Position sensors watch two slow shafts on a gearbox. Design a holder for one sensor; the same holder is used in five places on each machine, so 300 a year.

Measure from the shaft's axis and from the housing face square to it. A steel target on the shaft passes at a radius of 74 mm, 22 mm above the face. The sensor is an M8 x 1 barrel, 40 mm long, with a range of 2 mm. It points at the axis and has to be set to a 1 mm gap and locked with a thin nut. The housing offers two M5 threads at 97 mm from the axis, 8 mm either side of the sensor's line. Its edge lies at 105 mm.

There is no load beyond the cable's weight. The gearbox sits in a ventilated cabinet.

The holder has to turn a screwed-down foot into an upright wall, so it is a single bend in sheet. Stainless 304 needs no coating, and the fine thread stays as cut.

The wall's inner face stands at 82 mm, 8 mm clear of the passing target. An M8 x 1 thread in it, 22 mm above the housing, takes the barrel. Turning the barrel sets the 1 mm gap, and the nut locks it from outside. The sheet is 3 mm thick, which gives three turns of thread; with the lock nut that holds a light sensor.

The foot ends flush with the housing at 105 mm. Its two 5.5 mm holes at 97 mm leave room for the screw heads beside the bend, whose inside radius is 3 mm. A width of 30 mm covers both screws with 7 mm outside each centre, and the wall ends 10 mm above the sensor's axis.

CAD program (FreeCAD, mm):

```python
"""Sensor angle."""

import math
import FreeCAD as App
import Part
from FreeCAD import Vector

INDEXER_H = 214
INDEXER_TOP = INDEXER_H - 14
ANGLE_R, ANGLE_T, ANGLE_SCREWS = 82, 3, [(97, -8), (97, 8)]  # the angles that hold the index sensors
POST_FLANGE_T = 16
FLAG_LEVEL = INDEXER_H - INDEXER_TOP + POST_FLANGE_T / 2
METRIC = {3: (0.5, 3.4, 6.5, 5.5, 5.7, 2.5, 5.5, 2.4), 4: (0.7, 4.5, 7.5, 7, 7.6, 3, 7, 3.2), 5: (0.8, 5.5, 9.5, 8.5, 9.5, 4, 8, 4.7),
          6: (1, 6.6, 10.5, 10, 10.5, 5, 10, 5.2), 8: (1.25, 9, 14, 13, 14, 6, 13, 6.8), 10: (1.5, 11, 17, 16, 17.5, 8, 16, 8.4), 16: (2, 17.5)}
X = Vector(1, 0, 0)
Z = Vector(0, 0, 1)

t = ANGLE_T
width = 30
y = -width / 2
end = ANGLE_R + 23
bend = ANGLE_R + 2 * t
top = 2 * t + FLAG_LEVEL + 4
half = math.sqrt(0.5)
centre = Vector(bend, y, 2 * t)

# The bent sheet, seen from the side
outer_bend = Part.Arc(Vector(ANGLE_R, y, 2 * t), centre - Vector(half, 0, half) * (2 * t), Vector(bend, y, 0))
inner_bend = Part.Arc(Vector(bend, y, t), centre - Vector(half, 0, half) * t, Vector(ANGLE_R + t, y, 2 * t))
section = Part.Wire([
    outer_bend.toShape(),
    Part.makePolygon([Vector(bend, y, 0), Vector(end, y, 0), Vector(end, y, t), Vector(bend, y, t)]).Edges[0],
    Part.makeLine(Vector(end, y, 0), Vector(end, y, t)),
    Part.makeLine(Vector(end, y, t), Vector(bend, y, t)),
    inner_bend.toShape(),
    Part.makeLine(Vector(ANGLE_R + t, y, 2 * t), Vector(ANGLE_R + t, y, top)),
    Part.makeLine(Vector(ANGLE_R + t, y, top), Vector(ANGLE_R, y, top)),
    Part.makeLine(Vector(ANGLE_R, y, top), Vector(ANGLE_R, y, 2 * t)),
])
angle = Part.Face(section).extrude(Vector(0, width, 0))

# Clearance holes
holes = [Part.makeCylinder(METRIC[5][1] / 2, t + 2, Vector(sx, sy, -1), Z) for sx, sy in ANGLE_SCREWS]
holes.append(Part.makeCylinder(8 / 2, t + 2, Vector(ANGLE_R - 1, 0, FLAG_LEVEL), X))

result = angle.cut(holes)
Part.show(result)
```
